Two of these keep a cylinder's tool plate from turning, which makes 6,000 a year. Take the floor of the rod's seat in the plate as datum, in mm. The seat is 6.1 mm across and 3 deep.

An M3 screw comes through the plate and reaches 4.4 into the rod, tightened to 1 N·m. The rod slides in an oil-filled bush with a 6 mm bore, 20 long. The bush spans 10.2 to 30.2 with the plate retracted and 20.2 to 40.2 with it extended, and the rod should fill it throughout. Running play is to be 0.04 mm.

Behind the bush is a 7 mm hole, open at 59.5 when retracted. That is the only way to hold the rod while its screw is tightened. Each rod takes 19 N sideways and up to about 1 N·m of bending, at 500 mm/s and in damp workshop air.

To fill the bush when extended, the rod must pass 40.2 mm. I make it 48 mm, which still ends 11.5 mm inside the hole when retracted.

Stainless 303 resists damp and machines well. The rod is ground to 5.92 mm, and hard chrome brings the play down to 0.04 mm. Bending of 1 N·m on 20 mm³ gives about 50 MPa.

The plate end has an M3 thread 6 mm deep in a 7.5 mm hole, more than the screw reaches. The free end has a 3 mm hexagon socket, 2.2 mm deep, broached over a 3.1 mm pilot hole that leaves room for the chips. An ordinary key through the open hole then holds the rod against the screw's torque, and the ground surface is never gripped. Both ends are chamfered 0.3 mm to enter seat and bush.

CAD program (FreeCAD, mm):

```python
"""Guide rod, built from its plate end at z = 0, on the floor of the seat, toward -z: 48 mm from that floor is z = -48."""

import FreeCAD as App
import Part
from FreeCAD import Vector
from math import cos, pi, radians, sin, tan

GUIDE_D = 6
EDGE = 0.3
SMALL_EDGE = 0.2
DRILL_POINT = 140
GUIDE_PLAY = 0.08  # 0.04 is left after the chrome
GUIDE_GROUND_D = GUIDE_D - GUIDE_PLAY
M3 = (3, 0.5, 2.5)
GUIDE_L = 48
GUIDE_THREAD_L = 6
GUIDE_HOLE_L = 7.5
GUIDE_SOCKET = (3, 2.2)  # across flats, deep: an ISO 2936 key in the free end holds the rod while its screw is tightened
GUIDE_PILOT = (3.1, 4.5, 3.8)  # the socket's drill, its depth and its countersink


def revolved(points):
    """The solid turned about z, from (diameter, depth) corners."""
    corners = [Vector(d / 2, 0, -depth) for d, depth in points]
    section = Part.Face(Part.makePolygon(corners + corners[:1]))
    return section.revolve(Vector(0, 0, 0), Vector(0, 0, 1), 360)


def point_length(drill_d):
    return drill_d / 2 / tan(radians(DRILL_POINT / 2))


def tapped_end(thread, thread_l, hole_l):
    """A countersunk, tapped blind hole in a rod's front face."""
    d, _, core = thread
    return revolved([(0, 0), (d + 2 * SMALL_EDGE, 0), (d, SMALL_EDGE), (d, thread_l), (core, thread_l),
                     (core, hole_l), (0, hole_l + point_length(core))])


pilot_d, pilot_l, sink_d = GUIDE_PILOT
floor = GUIDE_L - pilot_l
rod = Part.makeCylinder(GUIDE_GROUND_D / 2, GUIDE_L, Vector(0, 0, -GUIDE_L))
rod = rod.makeChamfer(EDGE, [e for e in rod.Edges if isinstance(e.Curve, Part.Circle)])
rod = rod.cut(tapped_end(M3, GUIDE_THREAD_L, GUIDE_HOLE_L))
# Hexagon socket, over a pilot hole with room for the broach's chips
rod = rod.cut(revolved([(0, GUIDE_L), (sink_d, GUIDE_L), (pilot_d, GUIDE_L - (sink_d - pilot_d) / 2), (pilot_d, floor),
                        (0, floor - point_length(pilot_d))]))
corner_r = GUIDE_SOCKET[0] / 2 / cos(pi / 6)
corners = [Vector(corner_r * cos(i * pi / 3), corner_r * sin(i * pi / 3), -GUIDE_L) for i in range(6)]
hexagon = Part.Face(Part.makePolygon(corners + corners[:1]))
rod = rod.cut(hexagon.extrude(Vector(0, 0, GUIDE_SOCKET[1])))

result = rod
Part.show(result)
```
